Closes the underside of a micro servo over its circuit board. Heights are from the servo's underside, x from its middle.

- Meets a 23 x 12 mm case at 5.6. The case has a rebate 0.6 mm deep inside its rim, along both sides and the end at -x only, reaching to 0.43 mm from the outside.
- Board: 20 x 9.6 mm, corners cut by 2.8 mm, underside at 1.4; solder ends reach down to 1.15, at x = -6.1, 1.8 and 8.5.
- Motor: a 10 mm can with flats 8 mm apart across x, axis x = -6.14, stands on the board.
- Four screws, 17 mm under the head, heads 1.9 x 0.7 mm, at x = ±10.2, y = ±4.7; their tips must reach 18.0. Nothing may stand below the underside.
- Three 0.9 mm cores leave side by side at x = 11.5, centred on 5.6, and must resist a tug.
- Damp air, 0 to 50 °C.
- 50,000 are needed each year.

The screws fix the corners. Tips at 18.0 with 17 mm under the head put the seats at 1.0 mm, so each corner has a notch 2.4 mm square and the head sits 0.3 mm inside the underside. Above each notch a post carries the clamp load up to the seam, through 4.6 mm of material. Round its foot a plinth rises to 1.85 mm and ties it to the floor with a wall 0.8 mm thick round the notch; the board's cut corners clear it.

It is injection moulded in PA6-GF30, which fills the thin walls round the screws. The floor is 0.8 mm, leaving 0.35 mm under the solder ends. A rib at x = 4.8 comes within 0.25 mm of the board between two rows of joints and backs it if it is pushed down. The walls are hollowed round the motor's can.

A lip 0.5 mm high runs along both sides and one end only, so the cover fits one way round. At the other end half a slot takes the lead, and a ridge across it bites 0.1 mm into the insulation.

CAD program (CadQuery, mm):

```python
"""Bottom cover."""

from math import radians, tan
import cadquery as cq

LENGTH = 23.0
WIDTH = 12.0
CORNER_R, EDGE_R = 0.6, 0.15
WALL, INSIDE_R = 0.9, 0.25  # glass-filled nylon fills the thin walls round the screws
DRAFT = 0.5
LOWER_SEAM = 5.6
SEAM_BREAK = 0.08
NOTCH, NOTCH_H = 2.4, 1.0
LIP_T, LIP_H, LIP_SIDE, LIP_END = 0.4, 0.5, 17.0, 6.0
LEAD_IN = 0.15
RIB_T = 0.8
THIN_WALL = 0.8
SCREW_INSET = 1.3
SCREW_HOLE_D = 1.15
POST_R, PLINTH_R, PLINTH_TOP = 1.4, 1.9, 1.85
SCREW_X, SCREW_Y = LENGTH / 2 - SCREW_INSET, WIDTH / 2 - SCREW_INSET
SCREWS = [(sx * SCREW_X, sy * SCREW_Y) for sx in (-1, 1) for sy in (-1, 1)]
STAGES = [(0.2, 9, 47), (0.25, 9, 39), (0.4, 7, 23), (0.4, 7, 23)]
CENTRES = [m * (pinion + wheel) / 2 for m, pinion, wheel in STAGES]
OUTPUT_X = 5.5
PIN_X = OUTPUT_X - CENTRES[3]
SWELL_ROOM = 0.04  # the first mesh stands wider by what its plain nylon grows in damp and heat
MOTOR_X = PIN_X - CENTRES[0] - SWELL_ROOM
MOTOR_D = 10.0
MOTOR_L = 12.0
MOTOR_TOP = 14.2
MOTOR_ENTRY = 0.15
MOTOR_Z = MOTOR_TOP - MOTOR_L
BOARD_W = 9.6
BOARD_T = 0.8
BOARD_Z, BACKING_X, BACKING_GAP = MOTOR_Z - BOARD_T, 4.8, 0.25
WIRE_D = 0.9
LEAD_BITE = 0.1
ON_BASE = (True, True, False)


def level(z):
    return cq.Workplane("XY", origin=(0, 0, z))


def corner_posts(r):
    """The four corner posts in plan: round about each screw, run out into both walls."""
    side = 4 * SCREW_INSET + 2 * r
    return (
        cq.Sketch()
        .rarray(LENGTH + 2 * SCREW_INSET, WIDTH + 2 * SCREW_INSET, 2, 2)
        .rect(side, side)
        .reset()
        .vertices()
        .fillet(r)
    )


def room_plan():
    """The inside of the case in plan; beside the motor, the walls and two posts are hollowed to cradle its can."""
    side = 4 * SCREW_INSET + 2 * POST_R
    return (
        cq.Sketch()
        .rect(LENGTH - 2 * WALL, WIDTH - 2 * WALL)
        .rarray(LENGTH + 2 * SCREW_INSET, WIDTH + 2 * SCREW_INSET, 2, 2)
        .rect(side, side, mode="s")
        .reset()
        # Only the posts' own corners lie within the screws
        .vertices(cq.selectors.BoxSelector((-SCREW_X, -SCREW_Y, -1), (SCREW_X, SCREW_Y, 1)))
        .fillet(POST_R)
        .reset()
        .push([(MOTOR_X, 0)])
        .circle(MOTOR_D / 2 + MOTOR_ENTRY)
        .reset()
        .rect(LENGTH - 2 * WALL, WIDTH, mode="i")
        .clean()
    )


def lead_way():
    """The way out for the lead, half in each side of the lower seam; a ridge in each half bites into the insulation."""
    ridges = (
        cq.Workplane("XZ", origin=(LENGTH / 2 - WALL / 2, 0, LOWER_SEAM))
        .rarray(1, WIRE_D + 2 * LEAD_BITE, 1, 2)
        .circle(2 * LEAD_BITE)
        .extrude(WIDTH, both=True)
    )
    return (
        cq.Workplane("YZ", origin=(LENGTH / 2, 0, LOWER_SEAM))
        .slot2D(3 * WIRE_D + 0.15, WIRE_D)
        .extrude(2 * WALL, both=True)
        .cut(ridges)
    )


# The lip runs along both sides and the motor end, so that it fits one way only
lip_sides = (
    level(LOWER_SEAM)
    .box(LIP_SIDE, WIDTH - 2 * (WALL - LIP_T), LIP_H, centered=ON_BASE)
    .faces(">Z")
    .edges()
    .chamfer(LEAD_IN)
)
lip_end = (
    cq.Workplane("XY", origin=(-LENGTH / 2 + WALL - LIP_T, 0, LOWER_SEAM))
    .box(2 * WALL, LIP_END, LIP_H, centered=(False, True, False))
    .faces(">Z")
    .edges()
    .chamfer(LEAD_IN)
)
lip = lip_sides.union(lip_end).cut(
    level(LOWER_SEAM).box(LENGTH - 2 * WALL, WIDTH - 2 * WALL, LIP_H, centered=ON_BASE)
)

rim = cq.Plane(origin=(0, 0, LOWER_SEAM), xDir=(1, 0, 0), normal=(0, 0, -1))
cover = (
    cq.Workplane(rim)
    .placeSketch(cq.Sketch().rect(LENGTH, WIDTH).vertices().fillet(CORNER_R))
    .extrude(LOWER_SEAM, taper=DRAFT)
)
cover = cover.faces(">Z").edges().chamfer(SEAM_BREAK)
cover = cover.faces("<Z").edges().fillet(EDGE_R)
cover = cover.cut(level(0).placeSketch(corner_posts(NOTCH - SCREW_INSET)).extrude(NOTCH_H))

# Inside, with a plinth round each notch
depth = LOWER_SEAM - THIN_WALL
room_top = room_plan().wires().val().moved(cq.Location((0, 0, LOWER_SEAM)))
room_floor = room_top.offset2D(-depth * tan(radians(DRAFT)), "intersection")[0].moved(cq.Location((0, 0, -depth)))
cover = cover.cut(cq.Workplane(obj=cq.Solid.makeLoft([room_top, room_floor])))
plinth_h = PLINTH_TOP - THIN_WALL
plinths = (
    level(THIN_WALL)
    .box(LENGTH - WALL, WIDTH - WALL, plinth_h, centered=ON_BASE)
    .intersect(level(THIN_WALL).placeSketch(corner_posts(PLINTH_R)).extrude(plinth_h))
    .cut(level(THIN_WALL).placeSketch(corner_posts(NOTCH - SCREW_INSET)).extrude(plinth_h))
)
cover = cover.union(plinths)
cover = (
    cover.faces("|Z")
    .faces(cq.selectors.BoxSelector((-LENGTH, -WIDTH, THIN_WALL - 0.01), (LENGTH, WIDTH, THIN_WALL + 0.01)))
    .edges()
    .fillet(INSIDE_R)
)

# Rib that backs the board between its solder joints
rib = cq.Workplane("XY", origin=(BACKING_X, 0, THIN_WALL)).box(
    RIB_T, BOARD_W - WALL, BOARD_Z - BACKING_GAP - THIN_WALL, centered=ON_BASE
)
cover = cover.union(rib).union(lip).cut(lead_way())

tall = LOWER_SEAM - NOTCH_H
screw_hole = cq.Solid.makeCone(SCREW_HOLE_D / 2, SCREW_HOLE_D / 2 + tall * tan(radians(DRAFT)), tall)
cover = cover.cut(
    level(NOTCH_H).pushPoints(SCREWS).eachpoint(lambda loc: screw_hole.moved(loc), useLocalCoordinates=True)
)

result = cover
```
